Design the seat that carries one end of an electronics cylinder on an underwater vehicle's cross beam. Each vehicle has four: 20 a year.

The cylinder is 60 mm across, level, and weighs 1.2 kg; two seats share it. Its axis runs 42 mm above the beam's top face and square to the beam. The beam is plastic, 12 mm thick and 50 mm wide along the cylinder. Taking the point under the cylinder's axis at mid-beam as zero, it has two 4.5 mm holes: seen from above, looking along the cylinder, one is 11 mm ahead and 17 mm to the left, the other diagonally opposite. 4.2 x 25 tapping screws come up through them. A side frame stands 33 mm from the axis on one side.

A standard worm-drive band, 9 mm wide, goes round the cylinder and must hold it to this seat, yet open for service while the seat stays put. A hard set-down gives 30 N per seat. Fresh and sea water.

The band needs a curved passage under the cylinder. Printing PA12 from powder makes that passage in one go and needs no tool for 20 pieces a year. Nylon also stands the water.

The block is 52 mm across, which clears the frame by 7 mm, and 32 mm long on the 50 mm beam. Its 60 mm cradle supports about 100 degrees of the cylinder.

There are 12 mm between cylinder and beam. I divide them into a 5 mm bridge, a 2 mm slot for the band and 5 mm of floor. The slot is 10 mm wide for the 9 mm band. The band passes under the bridge, so tightening it pulls cylinder and seat together, and it opens without touching the beam screws.

The pilot holes are 3.2 mm and 14.5 mm deep for the 13 mm of screw that passes the beam. At 17 mm off the axis the cradle is high enough to leave at least 1.5 mm above them; in the middle they would break through.

The model, in CadQuery:

```python
"""Side saddle. The origin is on the cylinder's axis over mid-beam: X across, Y up, Z along the cylinder. The beam's top face is at Y = -42."""

import cadquery as cq

SHEET = 12
BEAM_LOW = 8
BEAM_TOP = BEAM_LOW + SHEET
PILOT_42 = 3.2
SIDE_Z = 62
SIDE_D = 60
SADDLE_L = 32
BAND_W = 9
BRIDGE = 5
SIDE_SADDLE_SCREWS = [(-11, -17), (11, 17)]  # along and across the can


def band_loop(d, grow=0):
    """The line that a hose clamp takes round a can and under the bridge of its saddle."""
    big, small = d / 2 + grow, 0.35 * d + grow
    drop = big - small + BRIDGE
    lean = (big - small) / drop
    wide = (1 - lean ** 2) ** 0.5
    return (
        cq.Workplane("XY")
        .moveTo(-big * wide, -big * lean)
        .threePointArc((0, big), (big * wide, -big * lean))
        .lineTo(small * wide, -drop - small * lean)
        .threePointArc((0, -drop - small), (-small * wide, -drop - small * lean))
        .close()
    )


def band_tunnel(d):
    half_width = BAND_W / 2 + 0.5
    bridge = (
        band_loop(d)
        .extrude(half_width, both=True)
        .intersect(cq.Workplane("XY").box(0.45 * d, 2 * d, 2 * half_width))
    )
    return band_loop(d, 2).extrude(half_width, both=True).cut(bridge)


base = BEAM_TOP - SIDE_Z

block = (
    cq.Workplane("XY", origin=(0, base, 0))
    .box(2 * 26, -19 - base, SADDLE_L, centered=(True, False, True))
    .edges("|Z and >Y")
    .fillet(1)
)
can = cq.Workplane("XY").circle(SIDE_D / 2).extrude(SADDLE_L / 2, both=True)
pilots = (
    cq.Workplane("XZ", origin=(0, base, 0))
    .pushPoints([(y, x) for x, y in SIDE_SADDLE_SCREWS])
    .circle(PILOT_42 / 2)
    .extrude(-14.5)
)

result = block.cut(can).cut(band_tunnel(SIDE_D)).cut(pilots)
```
